The fork holds a robot's tilting hand between two cheeks and houses the gears that drive it. Origin at the wrist centre, x towards the tool, y along the tilt axis; mm.

- Joint to the forearm at x = -155: eight M8 threads at y = ±10 and ±30, z = ±67, and an 88 pilot ring.
- Hand: 84 wide, barrel radius 44, with a nose 72 high. It tilts 125 degrees one way and 120 the other.
- In each cheek: a bearing 78 x 10 with its outer side at |y| = 62, a 75 x 7 seal inside it, and a gear wheel 138.6 across at |y| = 66 to 84.
- Each wheel's pinion turns about x = -78 in a 45 housing that is rotated to set the play.
- Drive shafts enter along x and meet the pinions' axis in bevel gears.
- Covers close the cheeks at |y| = 86.
- Load: 60 kg, 285 from the centre, doubled in motion; 400 N m peak about y.
- The gears run in oil. 48 a year.

This piece sits at the end of a long arm, so it is aluminium. Its gear rooms, slot and cheeks call for cores, and I cast it in A356 in sand and then machine it from six sides.

The slot is 88 mm wide, which leaves 2 mm beside the hand. Its floor is cut back along the path of the nose, so that 125 degrees is free both ways. Each cheek is bored from outside in steps: 143 for the wheel, 78 for the bearing, 75 for the seal. These three are cut in one setting and stay concentric.

The bearings' middles are 114 mm apart. A doubled sideways moment of 336 N m loads each with 2.9 kN, which the cheeks pass to the root. The 45 mm seats of the pinion housings lie half a millimetre off the pinion's axis, so turning a housing moves the pinion. Oil plugs sit above and below, and pockets behind the joint flange give access to the M8 screws.

The part in build123d (millimetres):

```python
"""Wrist fork. Here x counts from the elbow's axis, so the wrist centre lies at (960, 0, 0); the axes point as in the brief."""

import functools
import math
from collections import namedtuple
from build123d import *

FOREARM = 960  # axis 3 to the wrist centre
RANGES = [(-180, 180), (-90, 150), (-180, 75), (-400, 400), (-125, 120), (-400, 400)]
STOCK = 3  # left on cast faces that are machined
LEAD = 0.5  # lead-in chamfer
SLIP = 0.04  # play of a pilot; each is gauged, and set by the tool's offset
FINE = 0.02
THROW = 0.5  # of the eccentrics that set the last spur stage of each wrist axis to 0.01 of play
PITCH = {3: 0.5, 4: 0.7, 5: 0.8, 6: 1, 8: 1.25, 10: 1.5, 12: 1.75, 16: 2, 24: 3}
CLEARANCE = {3: 3.4, 4: 4.5, 5: 5.5, 6: 6.6, 8: 9, 10: 11, 12: 13.5, 16: 17.5}
COUNTERBORE = {3: 6.5, 4: 8, 5: 9.5, 6: 11, 8: 14, 10: 17.5, 12: 20, 16: 26}
Bearing = namedtuple("Bearing", "name bore d width grams")
BEARINGS = {
    "6001": Bearing("BEARING 6001", 12, 28, 8, 22),
    "6002": Bearing("BEARING 6002", 15, 32, 9, 30),
    "6003": Bearing("BEARING 6003", 17, 35, 10, 39),
    "6005": Bearing("BEARING 6005", 25, 47, 12, 80),
    "6204": Bearing("BEARING 6204", 20, 47, 14, 106),
    "6205": Bearing("BEARING 6205", 25, 52, 15, 128),
    "6206": Bearing("deep groove ball bearing 6206, 30 x 62 x 16", 30, 62, 16, 200),
    "NA4901": Bearing("needle roller bearing NA4901, 12 x 24 x 13", 12, 24, 13, 28),
    "NA4902": Bearing("needle roller bearing NA4902, 15 x 28 x 13", 15, 28, 13, 36),
    "NKIA5903": Bearing("needle roller and angular ball bearing NKIA5903, 17 x 30 x 18", 17, 30, 18, 56),
    "61812": Bearing("thin section ball bearing 61812, 60 x 78 x 10", 60, 78, 10, 110),
    "32920": Bearing("taper roller bearing 32920, 100 x 140 x 25", 100, 140, 25, 1150),
    "32907DB": Bearing("taper roller bearing 32907, matched pair back to back with spacers, 35 x 55 x 32", 35, 55, 32, 270),
}
Seal = namedtuple("Seal", "bore d width")
TILT_SEAL = Seal(60, 75, 7)
Gear = namedtuple("Gear", "module teeth shift thinned", defaults=(0, FINE))
CHEEK_PINION, CHEEK_WHEEL = Gear(1.5, 13, 0.3), Gear(1.5, 91, -0.3)


def centres(a, b):
    return a.module * (a.teeth + b.teeth) / 2


def polar(radius, angle, about=(0, 0)):
    return about[0] + radius * math.cos(math.radians(angle)), about[1] + radius * math.sin(math.radians(angle))


PROUD = 0.1
WRIST_X = 805
FLARE = [(100, 0), (98, 44), (60, 75), (0, 76)]  # a quarter of the octagon at the wrist
WRIST_SCREWS, WRIST_SCREW_X = [(y, z) for y in (-30, -10, 10, 30) for z in (-67, 67)], 825
CARRIER_D, CARRIER_X = 88, 840  # the pilot ring between forearm and wrist, with the drive tube's front bearing
APEX_X = FOREARM - centres(CHEEK_PINION, CHEEK_WHEEL)  # where the bevel gears' axes cross
CHEEK_R, SLOT_Y, POCKET_Y, CHEEK_Y = 82, 44, 62, 86
ECCENTRIC_D = 45
ECCENTRIC_Y = (34, 65)
ECCENTRIC_CLAMP_X = APEX_X - 27.5
COVER_TAIL = (-122, 48)
TAIL_SCREWS = [(COVER_TAIL[0] + 12, z) for z in (12 - COVER_TAIL[1], COVER_TAIL[1] - 12)]
SIDE_SCREWS = [polar(76.5, a) for a in (-80, 0, 80)] + TAIL_SCREWS  # from the wrist centre
SIDE_DOWELS = [(-68, -45), (-68, 45)]
BARREL_R = 44
TILT_NOSE_R = 36
CAP_SCREWS = [(y, z) for y in (-36, 36) for z in (-23, 23)]
WAYS = {"+X": (1, 0, 0), "-X": (-1, 0, 0), "+Y": (0, 1, 0), "-Y": (0, -1, 0), "+Z": (0, 0, 1), "-Z": (0, 0, -1)}
Holes = namedtuple("Holes", "way spots d depth thread length sink reamed", defaults=(0, 0, None, False))  # way: out of the metal; sink: (diameter, height) above the spot
Seat = namedtuple("Seat", "way at d depth stock hole", defaults=(0, STOCK + 2, 0))  # a round face or bore; stock: above it; hole: what is open already
Flat = namedtuple("Flat", "way at size stock corner", defaults=(STOCK + 2, 10))  # a rectangular face or pocket


def facing(way, at=(0, 0, 0)):
    return Plane(at, x_dir=(0, 1, 0) if "X" in way else (1, 0, 0), z_dir=WAYS[way])


def on(axis, level, points):
    """Points in space from points on a face square to the axis."""
    return [Vector({"X": (level, a, b), "Y": (a, level, b), "Z": (a, b, level)}[axis]) for a, b in points]


def quartered(quarter):
    """A whole outline from the quarter that runs from +x to +y."""
    half = [*quarter, *((-x, y) for x, y in quarter[::-1] if x)]
    return [*half, *((x, -y) for x, y in half[::-1] if y)]


def rounded(points, radius=0):
    """A closed outline; a corner's own radius may follow its two coordinates."""
    corners, edges = [Vector(p[0], p[1]) for p in points], []
    ends = []
    for k, p in enumerate(corners):
        r = points[k][2] if len(points[k]) > 2 else radius
        a, b = (corners[k - 1] - p).normalized(), (corners[(k + 1) % len(corners)] - p).normalized()
        half = math.radians(a.get_angle(b)) / 2
        ends.append((p + a * (r / math.tan(half)), p + (a + b).normalized() * (r / math.sin(half) - r), p + b * (r / math.tan(half))) if r else (p,))
    for this, following in zip(ends, ends[1:] + ends[:1]):
        edges += [Edge.make_three_point_arc(*this)] if len(this) > 1 else []
        edges.append(Edge.make_line(this[-1], following[0]))
    return Wire(edges)


def belt(*circles):
    """The outline that a belt takes round circles (x, y, radius), listed anticlockwise."""
    normals = [math.degrees(math.atan2(b[1] - a[1], b[0] - a[0]) - math.acos((a[2] - b[2]) / math.dist(a[:2], b[:2]))) for a, b in zip(circles, circles[1:] + circles[:1])]
    edges = []
    for c, following, start, end in zip(circles, circles[1:] + circles[:1], normals[-1:] + normals, normals):
        edges.append(Edge.make_three_point_arc(polar(c[2], start, c), polar(c[2], start + (end - start) % 360 / 2, c), polar(c[2], end, c)))
        edges.append(Edge.make_line(polar(c[2], end, c), polar(following[2], end, following)))
    return Wire(edges)


def box_outline(x0, x1, y0, y1):
    return [(x0, y0), (x1, y0), (x1, y1), (x0, y1)]


def level(axis, at):
    """The plane square to an axis, on which points read (y, z), (x, z) or (x, y)."""
    return {"X": Plane.YZ.offset(at), "Y": Plane.XZ.offset(-at), "Z": Plane.XY.offset(at)}[axis]


def lofted(axis, *sections):
    """A solid through outlines (level, wire) square to an axis."""
    return Solid.make_loft([level(axis, at) * wire for at, wire in sections], ruled=True)


def prism(axis, start, end, wire):
    return Solid.extrude(level(axis, start) * Face(wire), Vector(WAYS["+" + axis]) * (end - start))


def turned(axis, contour, about=(0, 0)):
    """A solid of revolution from corners (diameter, level) or (diameter, level, radius)."""
    section = Plane.XZ * Face(rounded([(p[0] / 2, *p[1:]) for p in contour]))
    return facing("+" + axis, on(axis, 0, [about])[0]) * Solid.revolve(section, 360, Axis.Z)


def rod(axis, d, start, end, about=(0, 0), end_d=None):
    return turned(axis, [(0, start), (d, start), (end_d or d, end), (0, end)], about)


def tapped(way, spots, size, length, depth=None, pitch=None):
    pitch = pitch or PITCH[size]
    return Holes(way, spots, round(size - pitch + 0.01, 1), depth or length + 3 * pitch, (size, pitch), length)


def cleared(way, spots, size, depth, sunk=0):
    return Holes(way, spots, CLEARANCE[size], depth, sink=(COUNTERBORE[size], sunk) if sunk else None)


def plugged(way, spots, depth, sunk=10):
    return Holes(way, spots, 14.5, depth, (16, 1.5), depth, (24, sunk))


def dowelled(way, spots, d, depth):
    return Holes(way, spots, d, depth, reamed=True)


def marked(way, *spots):
    """Dots that line up across a joint when its axis is at zero"""
    return Holes(way, [Vector(at) for at in spots], 3, 2.5)


def cutter(cut):
    """What one machined feature takes away, about its own z."""
    if isinstance(cut, Flat):
        return prism("Z", 0, cut.stock, rounded(box_outline(-cut.size[0] / 2, cut.size[0] / 2, -cut.size[1] / 2, cut.size[1] / 2), cut.corner))
    if isinstance(cut, Seat):
        mouth = [(cut.d, -cut.depth), (cut.d, -LEAD), (cut.d + 2 * LEAD, 0)] if cut.depth and not cut.stock else [(cut.d, -cut.depth), (cut.d, cut.stock)]
        return turned("Z", [(0, -cut.depth), *mouth, (0, cut.stock)])
    wide = cut.thread[0] if cut.thread else cut.d
    shank = [(cut.d, -cut.depth), (cut.d, -cut.length), (wide, -cut.length)] if cut.thread and cut.length < cut.depth else [(wide, -cut.depth)]
    head = [(wide, 0), (cut.sink[0], 0), cut.sink] if cut.sink else [(wide, 1)]
    return turned("Z", [(0, -cut.depth), *shank, *head, (0, head[-1][1])])


def machined(cuts):
    """The solids that a table of faces, seats and holes takes away."""
    return [facing(cut.way, at) * cutter(cut) for cut in cuts.values() for at in (cut.spots if isinstance(cut, Holes) else [cut.at])]


def flare_outline(scale_y=1, scale_z=1, radius=8):
    return rounded([(y * scale_y, z * scale_z, radius * bool(y and z)) for y, z in quartered(FLARE)])


def cheek_outline(x=0, by=0):
    """A cheek's rim and its cover: round about axis 5, with a tail over the pinion."""
    return belt((x, 0, CHEEK_R - by), *((x + u, z, 12 - by) for u, z in TAIL_SCREWS[::-1]))


def nose_outline(by=0):
    """The nose of the tilt body, with the output housing and its cap: round, with an ear for two screws at each side."""
    (y, z), r, middle = CAP_SCREWS[-1], 6 + by, (0, 0, TILT_NOSE_R + by)
    return belt((y, z, r), middle, (-y, z, r), (-y, -z, r), middle, (y, -z, r))


def wrist_slot():
    """The room in which the tilt body swings."""
    swing, wrist = max(map(abs, RANGES[4])), (FOREARM, 0)
    corner = polar(30, swing + 90, polar(200, swing, wrist))
    with BuildPart() as slot:
        add(prism("Y", -SLOT_Y, SLOT_Y, rounded([(FOREARM - 30 / math.sin(math.radians(swing)), 0), corner, (FOREARM + 110, corner[1]), (FOREARM + 110, -corner[1]), (corner[0], -corner[1])])))
        add(rod("Y", 2 * BARREL_R + 4, -SLOT_Y, SLOT_Y, wrist))
        for angle in (-swing, swing):
            add(Pos(FOREARM, 0, 0) * Rot(0, angle, 0) * prism("X", 0, 150, nose_outline(1.5)))
    return slot.part


@functools.cache
def wrist_fork_outside():
    with BuildPart() as fork:
        add(prism("X", WRIST_X, FOREARM, rounded([(y, z, 8 * bool(y and z)) for y, z in quartered([(84, 0), (83, 48), (66, 68), (46, 68), (38, 58), (0, 59)])])))
        add(lofted("X", (WRIST_X - STOCK, flare_outline(1, 1, 10)), (WRIST_X + 22, flare_outline(1, 1, 10)), (WRIST_X + 32, flare_outline(0.8, 0.74, 10))))
        for side in (-1, 1):
            add(prism("Y", side * (SLOT_Y - 4), side * (CHEEK_Y + STOCK), cheek_outline(FOREARM)))
    return fork.part


@functools.cache
def wrist_fork_room():  # the slot with the cheeks' bores, and the gear rooms
    with BuildPart() as room:
        add(wrist_slot())
        for side in (-1, 1):
            add(turned("Y", [(0, side * 30), (69, side * 30), (69, side * (POCKET_Y + STOCK)), (137, side * (POCKET_Y + STOCK), 3), (137, side * 100), (0, side * 100)], (FOREARM, 0)))
    with BuildPart() as gears:
        add(rod("X", CARRIER_D - 4, WRIST_X - 10, CARRIER_X + 8))
        add(prism("X", CARRIER_X, APEX_X, rounded(box_outline(-34, 34, -25.5, 25.5), 5)))
        add(turned("Y", [(0, -33), (36, -33), (36, 8), (50, 17), (50, 34), (0, 34)], (APEX_X, 0)))
    return room.part, gears.part


def cheek_cuts(side, way):
    at = lambda x, y, z=0: (x, side * y, -side * z)
    spots = lambda points: on("Y", side * CHEEK_Y, [(FOREARM + u, z) for u, z in points])
    name = "left" if side > 0 else "right"
    return {
        f"{name} cover face": Flat(way, at(FOREARM - 20, CHEEK_Y), (210, 186), 4),
        f"{name} wheel pocket": Seat(way, at(FOREARM, CHEEK_Y), 143, CHEEK_Y - POCKET_Y, 1, 66),
        f"{name} bearing seat": Seat(way, at(FOREARM, POCKET_Y), BEARINGS["61812"].d, BEARINGS["61812"].width, 0, 66),
        f"{name} seal seat": Seat(way, at(FOREARM, POCKET_Y - BEARINGS["61812"].width), TILT_SEAL.d, 9, 1, 66),
        f"{name} pinion pocket": Seat(way, at(APEX_X, CHEEK_Y, THROW), ECCENTRIC_D + 5, CHEEK_Y - POCKET_Y, 1),
        f"{name} washer pocket": Seat(way, at(ECCENTRIC_CLAMP_X, CHEEK_Y), 16, CHEEK_Y - ECCENTRIC_Y[1] + PROUD, 1),
        f"{name} eccentric seat": Seat(way, at(APEX_X, POCKET_Y, THROW), ECCENTRIC_D, POCKET_Y - ECCENTRIC_Y[0] + 1.5, 0),
        f"{name} eccentric screw": tapped(way, [Vector(at(ECCENTRIC_CLAMP_X, ECCENTRIC_Y[1] - PROUD))], 4, 13),
        f"{name} cover screws": tapped(way, spots(SIDE_SCREWS), 4, 10),
        f"{name} cover dowels": dowelled(way, spots(SIDE_DOWELS), 5, 8),
    }


WRIST_FORK_CUTS = {
    "joint face": Flat("-X", (WRIST_X, 0, 0), (222, 174)),
    "pilot": Seat("-X", (WRIST_X, 0, 0), CARRIER_D + SLIP, 9, 0, 82),
    "wrist screws": cleared("-X", on("X", WRIST_X, WRIST_SCREWS), 8, WRIST_SCREW_X - WRIST_X + 1),
    "upper screw pocket": Flat("+Z", (WRIST_SCREW_X + 11, 0, 60), (22, 86), 20, 6),
    "lower screw pocket": Flat("-Z", (WRIST_SCREW_X + 11, 0, -60), (22, 86), 20, 6),
    "upper oil plug": plugged("+Z", [Vector(862, 0, 55)], 32),
    "lower oil plug": plugged("-Z", [Vector(862, 0, -55)], 32),
    "zero mark": marked("+X", (FOREARM + CHEEK_R, SLOT_Y + 6, 0)),
    **cheek_cuts(1, "+Y"),
    **cheek_cuts(-1, "-Y"),
}

with BuildPart() as fork:
    add(wrist_fork_outside())
    add(wrist_fork_room(), mode=Mode.SUBTRACT)
    add(machined(WRIST_FORK_CUTS), mode=Mode.SUBTRACT)

result = fork.part
```
